An angle sensor reads a servo's output shaft from a magnet, 6 mm across and 2.5 thick, magnetised across its diameter. The steel shaft ends 19.6 mm above the sensor's board, and the magnet's lower face should be 3 mm above that board. The part that carries the magnet is joined to the shaft, which has a 7.5 mm bore, 42 mm deep, in its end. On the way down it turns in a lip seal for a 9 mm shaft, 1.6 to 4.6 mm below the shaft's end, and in a 10 mm hole below the seal. It enters the seal from above at assembly. Speed is 40 rpm, with no load but the seal's drag. 400 a year.

Steel close to the magnet would draw its field away from the sensor, so the holder is brass. It also keeps the shaft's end 14 mm from the magnet. At this size and number it is a simple turned part.

The body is 9 mm across to suit the lip seal, and 16.6 mm long, which puts the magnet 3 mm above the board. A 7.45 mm spigot, 6 mm long, is bonded into the shaft's bore, and the shoulder beside it stops on the shaft's end and sets the height.

The magnet is bonded flush into a pocket of 6.05 mm. The lower edge is a slender 20° cone, which opens the seal's lip gently on the way in. It takes 0.7 mm off the radius and still leaves nearly 0.8 mm of brass round the magnet at the mouth.

The model, in build123d:

```python
"""Magnet holder. It turns in the lip seal.

Origin in the middle of its lower end, 3 mm above the sensor's board, with the spigot up.
OUTPUT_Z, LEDGE_Z and MAGNET_Z are heights above the servo's base.
"""

import math
from typing import NamedTuple
from build123d import *

LEAD_ANGLE = 20
OUTPUT_Z = 75.2
LEDGE_Z = 55.6  # upper face of the sensor's board
EDGE, ROOT_R, RELIEF_WS, RELIEF_DEEP = 0.3, 0.6, (0.6, 1), 0.2  # chamfers, shoulder radii and grinding reliefs of the shafts
MAGNET_D, MAGNET_T, MAGNET_Z = 6, 2.5, LEDGE_Z + 3
HOLDER_D = 9
HOLDER_CONE = 0.7
HOLDER_SPIGOT = (7.5, 6)
GLUE_GAP = 0.05
DOWN = (Align.CENTER, Align.CENTER, Align.MAX)


class Step(NamedTuple):
    """One diameter of a shaft, up to the height `to`."""
    d: float
    to: float
    ground: bool = False
    edge: float = EDGE
    seat: bool = False
    cone: int = 0  # the end, -1 or 1, whose edge is a slender cone

    @property
    def relief_w(self):
        return RELIEF_WS[self.d > 10]


def shaft_outline(steps, stock=0):
    """(r, z) up the outside from z = 0: free edges are chamfered, and a ground seat has a relief at its shoulder."""
    points, z = [], 0
    for k, step in enumerate(steps):
        r = step.d / 2 + stock * step.ground
        ends = []
        for other, at, way in ((k - 1, z, 1), (k + 1, step.to, -1)):
            inner, cone = 0 <= other < len(steps), step.cone == -way
            rise = ((steps[other].d if inner else 0) - step.d) / 2
            cut = min(step.edge, -rise, EDGE if inner and not cone else step.edge)
            if rise > 0.5 and step.ground:
                floor = step.d / 2 - RELIEF_DEEP
                ends.append([(floor, at), (floor, at + way * step.relief_w), (r, at + way * step.relief_w)])
            elif cut > 0.15:
                foot = max(step.d / 2 - cut, step.d / 2 + rise + stock * (inner and steps[other].ground))
                ends.append([(foot, at), (r, at + way * (r - foot) / math.tan(math.radians(LEAD_ANGLE if cone else 45)))])
            elif 0 < -rise < 0.15:
                ends.append([(step.d / 2 + rise, at), (r, at + way * 2 * EDGE)])
            else:
                ends.append([(r, at)])
        points += [p for p in ends[0] + ends[1][::-1] if not points or math.dist(p, points[-1]) > 1e-6]
        z = step.to
    return points


def root_corners(steps):
    """(r, z) of the shoulders that are rounded: those that no part is seated against."""
    low = [(min(a, b), a.to) for a, b in zip(steps, steps[1:]) if abs(a.d - b.d) > 2]
    return [(step.d / 2, z) for step, z in low if not step.ground and not step.seat]


def bore_outline(steps, stock=0):
    """(r, z) up a wheel's bore from z = 0, chamfered at both mouths; a ground seat has a relief at its floor."""
    points, z = [], 0
    for step in steps:
        r, relief = step.d / 2 - stock * step.ground, step.d / 2 + RELIEF_DEEP
        points += [(relief, z), (relief, z + step.relief_w), (r, z + step.relief_w)] if step.ground else [(r, z)]
        points.append((r, step.to))
        z = step.to
    low, high = steps[0].d / 2 + steps[0].edge, steps[-1].d / 2 + steps[-1].edge
    return [(low, 0), (points[0][0], low - points[0][0]), *points[1:-1], (points[-1][0], z - high + points[-1][0]), (high, z)]


def turned(outside, bore=None):
    """The section to revolve about z."""
    inside = bore_outline(bore) if bore else [(0, 0), (0, outside[-1].to)]
    with BuildSketch(Plane.XZ) as sketch:
        Polygon(*shaft_outline(outside), *inside[::-1], align=None)
        if rounded := [v for v in sketch.vertices() if any(math.dist((v.X, v.Y), p) < 0.001 for p in root_corners(outside))]:
            fillet(rounded, ROOT_R)
    return sketch.sketch


HOLDER_LONG = OUTPUT_Z - MAGNET_Z
HOLDER_STEPS = [Step(HOLDER_D, HOLDER_LONG, edge=HOLDER_CONE, cone=-1), Step(HOLDER_SPIGOT[0] - GLUE_GAP, HOLDER_LONG + HOLDER_SPIGOT[1], seat=True)]


def hole(d, deep, lead_in=0):
    """A hole down from z = 0, with its chamfer."""
    with BuildPart() as tool:
        Cylinder(d / 2, deep, align=DOWN)
        if lead_in:
            Cone(d / 2, d / 2 + lead_in, lead_in, align=DOWN)
    return tool.part


def sink(tool, places, z, below=False):
    """Copies of a hole at each place, entering at height z from above or from below."""
    return [Location((x, y, z), (180 * below, 0, 0)) * tool for x, y in places]


with BuildPart() as holder:
    revolve(turned(HOLDER_STEPS))
    add(sink(hole(MAGNET_D + GLUE_GAP, MAGNET_T), [(0, 0)], 0, True), mode=Mode.SUBTRACT)

result = holder.part
```
